At its front left corner, a 26.5 kg spraying drone needs a joint between an upright leg and a skid. Take the leg's axis as origin, z up from the ground and y aft. The leg is a 28 × 12 mm tube with 4 mm corners that ends at z 41; its thin direction is turned 33° clockwise from x, seen from above, and a 4.5 mm hole crosses it that way at z 52. The skid is a 20 mm tube along y at z 15. It starts at y 27 and has a 3.4 mm hole across it at y 40. A rubber foot, 24.5 mm inside, 30 mm outside and 44 mm long, stretches over the joint with its middle at y 73. When this corner lands first, the foot may take the whole weight, 260 N. Mud, spray chemicals and sun are normal; 3,000 are needed yearly.

A foot load of 260 N, 73 mm behind the leg, bends the elbow with 19 N m. I mould it in PA6-GF30, which is tough, doesn't rust and forms both sockets at their odd angle in one piece.

A solid elbow would sink and hold voids, so the bend has an I section: 19 mm wide, 14.2 mm high, with a 3.2 mm web. Its modulus of about 510 mm³ brings the stress to some 37 MPa, and to about 45 MPa at the inside of the tight bend.

The leg's pocket is 21 mm deep, with 2.5 mm walls and a shallow round groove about its seat, so the sawn tube end clears the corner. The skid's bore holds 68 mm of tube and opens from 20.06 to 21.3 mm, which lets the core out. Around it the barrel is 25 mm across, so the rubber foot grips by stretching 0.5 mm. Cross holes for both tubes are drilled after moulding.

The model, in build123d:

```python
"""Front left shoe."""

import math
from build123d import *

FRONT_ANGLE = 33
CLEAR = {2.5: 2.9, 3: 3.4, 4: 4.5, 5: 5.5}
ROOT_R = 0.8
LEG_W = 28
LEG_T = 12
LEG_R = 4
SKID_Z = 15
SKID_D = 20
LEG_END_Z = 41
SHOE_R, SHOE_WALL, SHOE_TOP, SHOE_L, SHOE_SEAT, SHOE_SCREW_Y, SHOE_BOLT_Z = 22, 2.5, 62, 95, 27, 40, 52
SHOE_FILLET, SHOE_ROOT, SHOE_RELIEF = 1.2, 1, 0.6  # the relief is a round groove about the seat of the leg's sawn end


def sin(angle):
    return math.sin(math.radians(angle))


def tan(angle):
    return math.tan(math.radians(angle))


def both(points):
    """The points and their mirror images across x = 0, in order round an outline."""
    return [*points, *[(-p[0], *p[1:]) for p in reversed(points) if p[0]]]


def outline(corners):
    """A closed wire in the XY plane through (x, y) or (x, y, corner radius)."""
    points, pieces = [Vector(*c[:2]) for c in corners], []
    for before, here, after, corner in zip(points[-1:] + points, points, points[1:] + points, corners):
        if len(corner) < 3 or not corner[2]:
            pieces.append((here, None, here))
            continue
        u, v = (before - here).normalized(), (after - here).normalized()
        half = u.get_angle(v) / 2
        a, b = (here + w * (corner[2] / tan(half)) for w in (u, v))
        pieces.append((a, Edge.make_three_point_arc(a, here + (u + v).normalized() * corner[2] * (1 / sin(half) - 1), b), b))
    edges = []
    for (_, arc, end), (start, _, _) in zip(pieces, pieces[1:] + pieces):
        edges += ([arc] if arc else []) + ([Edge.make_line(end, start)] if (end - start).length > 1e-6 else [])
    return Wire(edges)


def prism(corners, start, end, axis="Z"):
    """An outline drawn out along an axis; its corners are (x, y) for Z, (y, z) for X and (x, z) for Y."""
    plane, way = {"Z": (Plane.XY.offset(start), (0, 0, 1)), "X": (Plane.YZ.offset(start), (1, 0, 0)), "Y": (Plane.XZ.offset(-start), (0, 1, 0))}[axis]
    return Solid.extrude(plane * Face(outline(corners)), Vector(way) * (end - start))


def turned(corners, at=(0, 0), angle=360):
    """A profile of (r, z) or (r, z, corner radius) revolved about an upright axis."""
    return Solid.revolve(Pos(*at) * (Plane.XZ * Face(outline(corners))), angle, Axis((*at, 0), (0, 0, 1)))


def rod(d, start, end, d_end=None):
    """A cylinder, or a cone, from one point to another."""
    way = Vector(end) - Vector(start)
    plane = Plane(start, z_dir=way)
    return Solid.make_cone(d / 2, d_end / 2, way.length, plane) if d_end else Solid.make_cylinder(d / 2, way.length, plane)


def oblong(x0, x1, y0, y1, r=0, grow=0):
    r = r and r + grow
    return [(x0 - grow, y0 - grow, r), (x1 + grow, y0 - grow, r), (x1 + grow, y1 + grow, r), (x0 - grow, y1 + grow, r)]


def stack(*levels):
    """A solid with straight sides through outlines at heights: (z, corners), ..."""
    return Solid.make_loft([Pos(0, 0, z) * outline(corners) for z, corners in levels], ruled=True)


def corner_edges(shape, hollow=True, least=30):
    """The inside (hollow) or outside corners of a solid at which its faces turn by more than the least angle."""
    sides = {}
    for face in shape.faces():
        for edge in face.edges():
            sides.setdefault(edge, []).append(face)
    normals = {edge: [face.normal_at(edge @ 0.5) for face in faces] for edge, faces in sides.items() if len(faces) == 2}
    return [edge for edge, (m, n) in normals.items() if m.get_angle(n) > least and (m.cross(n).dot(edge % 0.5) < 0) == hollow]


def round_end(solid, r, toward=(0, 0, -1)):
    """The solid with the rim of its floor, or of another end, rounded."""
    return solid.fillet(r, solid.faces().sort_by(Axis((0, 0, 0), toward))[-1].edges())


def shoe_socket(angle, *levels):
    """A leg's outline, turned to its splay, through levels (z, how far outside the leg)."""
    return Rot(0, 0, angle) * stack(*((z, oblong(-LEG_T / 2, LEG_T / 2, -LEG_W / 2, LEG_W / 2, LEG_R, grow)) for z, grow in levels))


def shoe_pocket(angle):
    floor, wide = LEG_END_Z - SHOE_RELIEF, 2.5 * SHOE_RELIEF
    with BuildPart() as pocket:
        add(shoe_socket(angle, (floor, 0.03), (SHOE_TOP, 0.25)))
        add(shoe_socket(angle, (floor, SHOE_RELIEF - wide), (LEG_END_Z, -wide)), mode=Mode.SUBTRACT)
        fillet(pocket.edges().group_by(Axis.Z)[0], SHOE_RELIEF)
    return pocket.solid()


def shoe_bore():
    return round_end(rod(SKID_D + 0.06, (0, SHOE_SEAT - ROOT_R, SKID_Z), (0, SHOE_L, SKID_Z), SKID_D + 1.3), SHOE_FILLET, (0, -1, 0))


def shoe_moulding(angle):
    """An elbow of I section from the upright end of a leg to the skid, which leaves along +y."""
    half, bend_z = SKID_D / 2 + SHOE_WALL, SKID_Z + SHOE_R
    quarter = [(1.6, 3.8, SHOE_FILLET), (9.5, 4.1, ROOT_R), (9.5, 6.8, ROOT_R), (0, 7.1, 0)]
    section = both([(x, -y, r) for x, y, r in reversed(quarter)] + quarter)
    with BuildPart() as elbow:
        with BuildSketch(Plane.XY.offset(bend_z)):
            add(Face(outline(section)))
        revolve(axis=Axis((0, SHOE_R, bend_z), (1, 0, 0)), revolution_arc=90)
        add([prism(section, bend_z, bend_z + 1), Pos(0, 0, SKID_Z) * prism(section, SHOE_R, SHOE_R + 2, "Y")])
        # A collar joins the elbow to the leg's socket.
        add(prism(oblong(-11, 11, -8.5, 8.5, 3), bend_z, bend_z + 4) & prism(both([(0, bend_z + 0.4), (12, bend_z + 0.7), (12, bend_z + 3.2), (0, bend_z + 3.5)]), -9, 9, "Y")
            & prism(both([(0, -8.2), (12, -7.9), (12, 7.9), (0, 8.2)]), bend_z, bend_z + 4))
        add(shoe_socket(angle, (bend_z, SHOE_WALL), (SHOE_TOP, SHOE_WALL)) & prism(both([(0, bend_z + 0.4), (24, bend_z + 1), (24, SHOE_TOP)]), -24, 24, "Y"))
        add(Pos(0, 0, SKID_Z) * Rot(-90, 0, 0) * turned([(0, SHOE_R + 1), (half, SHOE_R + 1.8), (half, SHOE_L), (0, SHOE_L)]))
        fillet([e for e in corner_edges(elbow.part) if e.bounding_box().max.Z < bend_z + 1], SHOE_ROOT)
        fillet(corner_edges(elbow.part), ROOT_R)
        add([shoe_pocket(angle), shoe_bore()], mode=Mode.SUBTRACT)
    return elbow.part


angle = -FRONT_ANGLE

with BuildPart() as elbow:
    add(shoe_moulding(angle))
    add(Rot(0, 0, angle) * rod(CLEAR[4], (-LEG_T, 0, SHOE_BOLT_Z), (LEG_T, 0, SHOE_BOLT_Z)), mode=Mode.SUBTRACT)
    add(rod(CLEAR[3], (-SKID_D, SHOE_SCREW_Y, SKID_Z), (SKID_D, SHOE_SCREW_Y, SKID_Z)), mode=Mode.SUBTRACT)

result = elbow.part
```
